This part joins the steering spindle of a pallet truck to the single leg that holds its drive wheel. Datum: steering axis and floor.

The leg stands upright, 150 long fore and aft, 20 thick, its middle 52 to the left of the axis; its top edge is at 234, with a gap of 36 in the middle for leads. The spindle comes from above with a spigot of 64 and a collar of 75. The fixed bearing housing, radius 80, ends at 256, and the tyre's top is at 210. A cable guard hangs underneath on two M4 screws, 26 ahead of and behind the axis and 32 to the left. It reaches 32 ahead of and behind the axis, and ends 1 short of the leg's inner face.

The wheel pushes up with 5 kN in line with the axis. Braking pulls 1.4 kN at floor level, and steering turns the part with up to 170 N m, through ±110 degrees. Damp floor air. We build 120 a year.

The wheel's force rises on the axis but reaches this part through a leg 52 mm to one side, so it is a short plate in bending. Both neighbours are steel and the joints must be stiff, so I weld it: S355 plate, laser cut, with the M4 holes drilled and tapped, as the laser can't cut them blind.

At the leg's inner face the moment is 5 kN x 42 mm = 210 N m. On a section 166 wide and 15 thick that is 34 MPa, which leaves room for shocks and braking. At 15 mm the top lies at 249, still 7 under the fixed housing.

The plate stands 8 mm past the leg's ends and 10 past its outer face, so a fillet weld can run round it on those sides. On the inner face the weld must keep 36 mm away from the axis, fore and aft, or the cable guard will not fit beside it. The wheel's force presses that side together, so the shorter weld will do. The bore is 64.4, so the spigot drops in before welding. Away from the leg the outline tapers, as little load goes there, but 23 mm stays beyond the bore. The two M4 holes take the cable guard. They are blind, from below, drilled 9 mm deep and tapped 6: right through, they would come out 1.7 mm from the collar, where its weld runs.

The model, in FreeCAD:

```python
"""Yoke plate. The origin is on the steering axis, in the plate's underside, 234 above the floor; x runs aft, y to the right, z up."""

import FreeCAD as App
import Part
from FreeCAD import Vector

SIDES = (-1, 1)
SPINDLE_SPIGOT = 64
YOKE_T = 15
YOKE_HALF = 75
LEAD_GUARD_Y = -16
LEAD_GUARD_EARS = [(side * 26, -16) for side in SIDES]


def outline(*points):
    """Extrudes a polygon to the plate's thickness; a third number rounds that corner."""
    corners = [Vector(p[0], p[1], 0) for p in points]
    plate = Part.Face(Part.makePolygon(corners + corners[:1])).extrude(Vector(0, 0, YOKE_T))
    for x, y, *radius in points:
        if radius:
            middle = Vector(x, y, YOKE_T / 2)
            plate = plate.makeFillet(radius[0], [e for e in plate.Edges if e.CenterOfMass.distanceToPoint(middle) < 0.001])
    return plate


part = outline((-YOKE_HALF - 8, -72, 8), (YOKE_HALF + 8, -72, 8), (YOKE_HALF + 8, -25, 30), (35, 55, 30), (-35, 55, 30), (-YOKE_HALF - 8, -25, 30))
part = part.cut(Part.makeCylinder((SPINDLE_SPIGOT + 0.4) / 2, YOKE_T))
for x, y in LEAD_GUARD_EARS:  # M4, blind from below, as the collar's weld runs above
    for d, depth in ((4, 6), (3.3, 9)):  # tapped, drilled
        part = part.cut(Part.makeCylinder(d / 2, depth, Vector(x, y + LEAD_GUARD_Y, 0)))

result = part
Part.show(result)
```
